- Closes the open end of an oil-filled gear housing and carries a servo motor on its other side.
- Datum: motor axis, z 0 at the motor's face; the housing's joint face is at z -16.
- Motor: flange 200 across, pilot 130 by 3.5 high, four M10 screws at x and y ±58.3 that reach 10 mm in. A 3 mm O-ring of 124 bore lies ahead of the pilot.
- The motor's pinion, 42.4 mm across, passes through.
- Housing: outline 174 wide, from y -140 to 100; eight M8 threads at x ±76, y -119, -33, 23 and 79; two 8 mm dowels at x ±79, y -75. Sealing compound goes between the joint faces.
- The dowels keep the motor axis 69.86 mm from the gear that it drives.
- Load: 50 N m of torque, and a 30 kg motor overhanging by about 200 mm when it lies.
- Oil inside, water jets outside, up to 90 °C. 400 a year.

A flat plate with a round disc on it is a simple pattern, so at 400 a year it is sand cast in iron and faced on both sides. The disc is 200 mm across to back the whole motor flange, and stands 13 mm beyond the plate at each side.

The pilot recess is 5.8 mm deep. With the 3.5 mm pilot in it, 2.3 mm is left for the 3 mm O-ring, which is squeezed by about a quarter. The 110 mm opening leaves a 10 mm ledge for the ring and passes the pinion freely.

Some M8 heads lie under the motor, so all eight seats lie 8.5 mm below its face. The M10 threads are blind: their core holes stop 1.5 mm short of the oil side, and no oil can creep along the screws. These holes have flat floors: they are drilled short and end-milled to 14.5 mm, as the 2.6 mm point of an ordinary drill would break through at that depth.

One dowel has a round hole and the other a slot. The pair fixes the gear distance without fighting over the 158 mm between them.

The model, in CadQuery:

```python
"""Connecting flange."""

from math import radians, sqrt, tan
import cadquery as cq

EDGE = 0.5  # lead-in chamfer
PLAY = 0.04  # of the second dowel across its slot
STOCK = 3
DRAFT = 1
MOTOR_Z = 145
MOTOR_X = -172  # face that the motor is bolted to, in the gear unit's axes; the flange is drawn with it at z 0
JOINT_X = -156
FRAME_Y = 87
FRAME_LOW = 14
FRAME_HIGH = 234
FRAME_CLIP = 10
FLANGE_SCREWS = [(s * 76, z - MOTOR_Z) for s in (-1, 1) for z in (26, 112, 168, 224)]  # about the motor axis
DOWELS = [(-79, -75), (79, -75)]
DOWEL_D = 8
DOWEL_SLOT = 2
FLANGE_THREAD = 8
FLANGE_THICK = JOINT_X - MOTOR_X
DISC_D, DISC_THICK, DISC_PROUD, DISC_BLEND, FLANGE_OPENING = 200, 11, 2, 4.5, 110
MOTOR_PILOT = 130
PILOT_RECESS = 5.8
MOTOR_CIRCLE = 165
MOTOR_THREAD = 10
MOTOR_THREAD_DEPTH, MOTOR_CORE_DEPTH = 12.25, 14.5  # blind, so that no oil creeps along the screws
MOTOR_SCREWS = [(a * MOTOR_CIRCLE / sqrt(8), b * MOTOR_CIRCLE / sqrt(8)) for a, b in ((1, 1), (-1, 1), (-1, -1), (1, -1))]
FLANGE_SUNK = 8.5
COARSE = {3: 0.5, 4: 0.7, 5: 0.8, 6: 1, 8: 1.25, 10: 1.5, 16: 2}
CLEARANCE = {3: 3.4, 4: 4.5, 5: 5.5, 6: 6.6, 8: 9, 10: 11}
COUNTERBORE = {6: 11, 8: 14.5}


def frame_outline():
    """Half of the joint between housing and connecting flange, as (y, z) in the gear unit's axes: y runs along the flange's x, and z less MOTOR_Z is the flange's y."""
    inner = FRAME_Y - FRAME_CLIP
    rise = FRAME_CLIP + inner * tan(radians(DRAFT))
    return [(0, FRAME_LOW - rise + 2), (inner, FRAME_LOW - FRAME_CLIP + 2), (FRAME_Y, FRAME_LOW), (FRAME_Y, FRAME_HIGH), (inner, FRAME_HIGH + FRAME_CLIP), (0, FRAME_HIGH + rise)]


def cone(bottom_radius, top_radius, height, z):
    """Upright cone on the motor axis, standing on z."""
    return cq.Workplane(obj=cq.Solid.makeCone(bottom_radius, top_radius, height, cq.Vector(0, 0, z)))


def flange_casting():
    """Parted at the disc's rear face, with stock on both joint faces."""
    half = [(y, z - MOTOR_Z) for y, z in frame_outline()]
    outline = half + [(-y, z) for y, z in half[-2:0:-1]]

    # where the disc stands out from the plate's sides
    hollows = (
        cq.Workplane("XZ")
        .pushPoints([(s * (FRAME_Y + DISC_BLEND - 0.25), 0.05 - DISC_THICK - DISC_BLEND) for s in (-1, 1)])
        .circle(DISC_BLEND)
        .extrude(DISC_D / 2, both=True)
    )
    blends = (
        cq.Workplane("XZ")
        .center(0, -DISC_THICK - DISC_BLEND / 2)
        .rect(2 * (FRAME_Y + DISC_BLEND) - 1, DISC_BLEND)
        .extrude(DISC_D / 4, both=True)
        .cut(hollows)
        .intersect(cone(DISC_D / 2 - 1, DISC_D / 2 - 0.5, DISC_BLEND + 1, -DISC_THICK - DISC_BLEND - 1))
    )

    parting = cq.Workplane("XY", origin=(0, 0, -DISC_THICK))
    front = parting.polyline(outline).close().extrude(DISC_THICK - DISC_PROUD, taper=2 * DRAFT)
    rear = (
        cq.Workplane("XY", origin=(0, 0, -DISC_THICK))
        .polyline(outline)
        .close()
        .extrude(FLANGE_THICK - DISC_THICK + STOCK, taper=2 * DRAFT)
        .mirror("XY", (0, 0, -DISC_THICK))
    )
    core = FLANGE_OPENING / 2 - STOCK
    return (
        cone(DISC_D / 2, DISC_D / 2 - 0.4, DISC_THICK + STOCK, -DISC_THICK)
        .union(front)
        .union(rear)
        .union(blends)
        .cut(cone(core - 1, core, FLANGE_THICK, -DISC_THICK))
        .cut(cone(core, core - 1, FLANGE_THICK, -DISC_THICK - FLANGE_THICK))
    )


flange = (
    flange_casting()
    .intersect(cq.Workplane("XY", origin=(0, 0, -FLANGE_THICK)).box(2 * DISC_D, 2 * DISC_D, FLANGE_THICK, centered=(True, True, False)))
    .pushPoints([(0, 0)])
    .hole(FLANGE_OPENING)
    .pushPoints([(0, 0)])
    .hole(MOTOR_PILOT, PILOT_RECESS)
    .cut(cone(MOTOR_PILOT / 2, MOTOR_PILOT / 2 + EDGE, EDGE, -EDGE))
    .pushPoints(FLANGE_SCREWS)
    .cboreHole(CLEARANCE[FLANGE_THREAD], COUNTERBORE[FLANGE_THREAD], FLANGE_SUNK)
    .pushPoints(MOTOR_SCREWS)
    .hole(MOTOR_THREAD, MOTOR_THREAD_DEPTH)
    .pushPoints(MOTOR_SCREWS)
    .hole(MOTOR_THREAD - COARSE[MOTOR_THREAD], MOTOR_CORE_DEPTH)
    .pushPoints([DOWELS[0]])
    .hole(DOWEL_D)
    .pushPoints([DOWELS[1]])
    .slot2D(DOWEL_SLOT + DOWEL_D + PLAY, DOWEL_D + PLAY)
    .cutBlind(-FLANGE_THICK)
)

result = flange
```
